- Outer half of the case round a switch's spring drive. It meets the inner half on the shaft's axis.
- Datum: where shaft and rotor axes cross; x forward along the shaft, y up, z outward along the rotor axis.
- Bearings shared with the other half: crank journal, 20 mm, x 14 to 17; hub, 17 mm, from x 37; two spring pivots, 4.4 mm, at y ±38.5, x 14.4 to 32.5.
- Alone it carries the bevel wheel's 17 mm journal, z 16 to 18.
- Crank arms must stop with their ends at z 14.3, y ±10.3, x 17 to 21.6.
- Four 2.9 x 13 tapping screws at (34.5, ±22) and (-28.5, ±23), into sockets 5.7 mm across and 1.7 mm deep.
- Two steel feet, 1.52 mm thick, at the rear outer corners; 4 x 10 mm pins at (-25.5, ±40).
- An auxiliary switch can be fitted to lugs at top and bottom, x 26 to 30, z 0 to 2, that stand out 1.5 mm.
- Springs push 105 to 232 N each and hold the crank with 2.8 Nm. 20,000 operations.
- 30,000 a year.

Splitting the case on the shaft's axis makes every bearing along the shaft a half bore. The crank, hub and pivots are simply laid in, and this lid closes over them. A rib 2.4 mm thick carries the crank journal and the back ends of the pivots; posts carry the front ends. The bevel wheel turns in a 17.3 mm hole in the outer wall.

Two pads on the floor, 1.7 mm high, stop the crank's arms, one at each end of the travel. The other half stops the opposite arm, so at rest the springs leave 2,800 / (2 x 10.25) = 137 N on a pad. The blow at the end of each snap is harder. Each spring lengthens by 6.05 mm as its push falls from 232 to 105 N, so the two free 2 x 168.5 x 6.05 = 2,040 Nmm, or 2 J. Friction and the parts beyond the bevel wheel take a share; the rest strikes one pad in each half. No sum here covers that blow, so moulded cases must still show that pads and floor last 20,000 operations.

The lid is 18 mm deep but the screws only 13 mm long. Their heads therefore go down wells and clamp the last 3 mm. Round each screw a spigot 5.6 mm across enters the other half's socket and lines up the half bores.

The feet lie in recesses, and each pin is gripped over 8.5 mm.

Flame-retardant glass-filled polyamide is stiff enough for the bearings, and one straight-pull mould forms ribs, wells and spigots together.

The model, in build123d:

```python
"""Mechanism lid. Here Z runs inward from the outer face: the shaft's axis lies at Z = 18, and the brief's z is 18 - Z."""

from functools import cache
from math import radians, sin
from build123d import *

CUT = Mode.SUBTRACT
DRAFT, WALL, PLAY = 0.6, 2, 0.2
CORNER = WALL / 2
AXIS_DEPTH = 33
HALF_HEIGHT = 50
JOURNAL_R = 13
FOOT_PIN, FOOT_PIN_R, FOOT_PIN_LENGTH = (-25.5, 40), 2, 10
FOOT_DEPTH = 12
FOOT_START = 34
FOOT_BEND = 0.8
STEEL = 1.52
CASE = 18
CASE_FRONT = 39
NOSE_R = 8.5
NOSE_END = 51
TURN = 90
GEAR_BACK = 14
HUB_R = 10
ARM_BACK, ARM_FRONT, CRANK_R, EYE_R, PIVOT_Y, PIVOT_R, PIVOT_END = 17, 21.6, 14.5, 4, 38.5, 2.2, 32.5
THROW = CRANK_R * sin(radians(TURN / 2))
CASE_SCREWS, CASE_SCREW_GRIP, LID_SPIGOT = [(34.5, 22), (34.5, -22), (-28.5, 23), (-28.5, -23)], 3, (2.8, 1.5)


def level(z):
    return Plane.XY.offset(z)


def span(x0, x1, y0, y1, mode=Mode.ADD):
    Polygon((x0, y0), (x1, y0), (x1, y1), (x0, y1), align=None, mode=mode)


def paired(points):
    """The points, followed by their mirror images in the X axis."""
    return [*points, *((x, -y) for x, y in reversed(points))]


def discs(places, radius, mode=Mode.ADD):
    with Locations(*places):
        Circle(radius, mode=mode)


def drafted(amount, mode=Mode.ADD, angle=DRAFT, radius=0):
    """Extrudes the pending sketch along Z, narrowing by the mould's draft; a radius rounds its far end."""
    solids = []
    for prism in extrude(amount=amount, mode=Mode.PRIVATE).solids():
        faces = prism.faces().sort_by(Axis.Z, reverse=amount < 0)
        prism = prism.draft(faces[1:-1], Plane(faces[0].center(), z_dir=(0, 0, amount)), angle)
        end = prism.faces().sort_by(Axis.Z, reverse=amount < 0)[-1]
        solids.append(prism.fillet(radius, end.edges()) if radius else prism)
    add(solids, mode=mode)


@cache
def case_body():
    with BuildPart() as body:
        with BuildSketch(level(CASE)) as outline:
            back = STEEL - AXIS_DEPTH
            Polygon(*paired([(-AXIS_DEPTH, FOOT_START - PLAY), (back, FOOT_START - PLAY), (back, HALF_HEIGHT), (CASE_FRONT, HALF_HEIGHT)]), align=None)
            fillet(outline.vertices().group_by(Axis.X)[-1], 2)
        drafted(-CASE)
    return body.part


@cache
def case_half():
    """What the two halves of the mechanism case share; they part on the shaft's axis."""
    with BuildPart() as half:
        add(case_body())
        with BuildSketch(level(CASE)) as rooms:  # bearing rib, pivot posts and bosses
            top, back = HALF_HEIGHT - WALL, WALL - AXIS_DEPTH
            Polygon(*paired([(back, 29.5), (back + STEEL, 32), (back + STEEL, top), (GEAR_BACK + 0.4, top)]), align=None)
            span(ARM_BACK - PLAY, CASE_FRONT - WALL, -top, top)
            discs(CASE_SCREWS, 4.3, CUT)
            fillet(rooms.vertices(), CORNER + 0.3)
            with Locations(*paired([(PIVOT_END - 0.5, PIVOT_Y)])):
                RectangleRounded(4, 8, 0.8, mode=CUT)
        drafted(WALL - CASE, CUT, radius=CORNER)
        with BuildSketch(level(WALL)):  # flat seat for the bevel wheel
            Circle(JOURNAL_R + 1.15)
        extrude(amount=CORNER, mode=CUT)
        with BuildSketch(level(WALL)):  # stops for the crank's arms
            span(ARM_BACK - 1, ARM_FRONT, THROW - 3, THROW + 3)
            mirror(about=Plane.XZ)
        extrude(amount=CASE - WALL - THROW - EYE_R - 0.07)
        with BuildSketch(level(CASE)):  # lugs for an auxiliary switch
            with Locations(*paired([(28, HALF_HEIGHT)])):
                Rectangle(4, 3)
        extrude(amount=-WALL)
        with BuildSketch(level(CASE)):  # low boss round the hub
            Polygon((CASE_FRONT - 1, 5), (CASE_FRONT + 1, 5), (CASE_FRONT + PLAY, 15), (CASE_FRONT - 1, 15), align=None)
        revolve(axis=Axis((0, 0, CASE), (-1, 0, 0)), revolution_arc=180)
        for start, end, radius, places in ((GEAR_BACK, ARM_BACK, HUB_R + 0.15, [0]), (PIVOT_END, NOSE_END, NOSE_R + 0.15, [0]),
                                           (GEAR_BACK + PLAY, PIVOT_END + PLAY, PIVOT_R + 0.1, [PIVOT_Y, -PIVOT_Y])):
            with BuildSketch(Plane.YZ.offset(start)):
                discs([(y, CASE) for y in places], radius)
            extrude(amount=end - start, mode=CUT)
    return half.part


with BuildPart() as lid:
    add(case_half())
    edge = FOOT_DEPTH - AXIS_DEPTH + PLAY
    with BuildSketch(level(WALL)):
        span(2.5 - AXIS_DEPTH, edge + WALL, FOOT_START - WALL, HALF_HEIGHT - 1)
        mirror(about=Plane.XZ)
    extrude(amount=STEEL)
    with BuildSketch(level(WALL)):
        discs(paired([FOOT_PIN]), 4.8)
    drafted(CASE - WALL)
    with BuildSketch():  # seats for the feet
        span(-AXIS_DEPTH, edge, FOOT_START - PLAY, HALF_HEIGHT)
        mirror(about=Plane.XZ)
    extrude(amount=STEEL, mode=CUT)
    with BuildSketch():
        span(-AXIS_DEPTH, STEEL + FOOT_BEND - AXIS_DEPTH, FOOT_START - PLAY, HALF_HEIGHT)
        mirror(about=Plane.XZ)
    extrude(amount=STEEL + FOOT_BEND, mode=CUT)
    with BuildSketch():
        discs(CASE_SCREWS, 3)
    drafted(CASE - CASE_SCREW_GRIP, CUT)
    with BuildSketch(level(CASE)):  # spigots locate the lid
        discs(CASE_SCREWS, LID_SPIGOT[0])
    drafted(LID_SPIGOT[1], angle=5)
    with BuildSketch(level(CASE + LID_SPIGOT[1])):
        discs(CASE_SCREWS, 1.65)
    drafted(-CASE, CUT)
    with BuildSketch(level(CASE)):
        discs(paired([FOOT_PIN]), FOOT_PIN_R + 0.3)
    drafted(FOOT_PIN_LENGTH - CASE, CUT)
    with BuildSketch():
        Circle(NOSE_R + 0.15)
        discs(paired([FOOT_PIN]), FOOT_PIN_R)
    extrude(amount=CASE, mode=CUT)

result = lid.part
```
